- Seals two brake wires where they leave a motor's aluminium housing, and keeps them off the edge of the hole.
- Datum: the housing's outer face.
- Wires: 1.3 mm across, side by side, 2 mm apart at their centres.
- Housing: 4.5 mm round hole, wall about 2.6 mm thick, with a steel part close behind it.
- Above the face, a screwed-on plastic fitting has a round pocket, 7.2 mm across at its roof, 7.4 mm at the face and 3.4 mm deep. The wires leave through a 3.6 mm hole in the roof.
- A metal ferrule, crimped on both wires, lies against the pocket's roof. It is oval, 5.6 x 3 mm and 2 mm thick, and takes any pull.
- Splash and dust outside, a warm brake inside.
- 6,000 a year.

Rubber seals a wire only when it is squeezed and has nowhere else to go. The head is therefore 3.9 mm high for a depth of 3.4 mm, and 6.7 mm across, which nearly fills the pocket. As the fitting is screwed down, the rubber closes on the wires.

But rubber keeps its volume, and the pocket must hold all of it. A head 7.2 mm across, the same as the pocket at its roof, would hold 124 mm³, while the closed pocket, less the ferrule and wires, has room for 109 mm³. The other 15 mm³ would keep the fitting off its face, or be driven down the hole toward the steel part. At 6.7 mm across the head holds 103 mm³, and the spare 6 mm³ of room lies beside the ferrule. Below the ferrule, 62 mm³ of rubber is squeezed into a room of 56 mm³, so it still presses on the wires.

The ferrule sits in an oval nest, 2 mm deep, in the top of the head. Only 1.9 mm of rubber lies under it, and this takes the whole 0.5 mm, a squeeze of about a quarter.

Each wire has its own 1.3 mm hole. At 2 mm spacing, 0.7 mm of rubber remains between them, whereas one shared hole would leave a gap between two round wires.

A neck 4.7 mm across is pressed into the 4.5 mm hole. Its 2.6 mm length lines the wall, so the wires do not rub on metal, and it holds the bush while the fitting is put on. Nitrile suits the grease and warmth.

The part in CadQuery (millimetres):

```python
"""Lead bush."""

import cadquery as cq

BRAKE_LEAD_HOLE = 4.5
CORE_WIRE = 1.3
BRAKE_FERRULE = (5.6, 3, 2)
GROMMET_GRIP = 0.2
LEAD_BUSH_D, LEAD_BUSH_H, LEAD_BUSH_NECK, LEAD_BUSH_SQUEEZE, LEAD_PITCH = 6.7, 3.4, 2.6, 0.5, 2  # the head is narrower than its 7.2 pocket, which must hold all the squeezed rubber

bush = (
    cq.Workplane("XY")
    .circle(LEAD_BUSH_D / 2)
    .extrude(LEAD_BUSH_H + LEAD_BUSH_SQUEEZE)
    .faces("<Z")
    .workplane()
    .circle((BRAKE_LEAD_HOLE + GROMMET_GRIP) / 2)
    .extrude(LEAD_BUSH_NECK)  # it is pressed into the housing's hole, and lines it
    .faces(">Z")
    .workplane()
    .slot2D(*BRAKE_FERRULE[:2], angle=90)  # nest of the ferrule
    .cutBlind(-BRAKE_FERRULE[2])
    .faces(">Z")
    .workplane()
    .pushPoints([(0, -LEAD_PITCH / 2), (0, LEAD_PITCH / 2)])
    .hole(CORE_WIRE)
)

result = bush
```
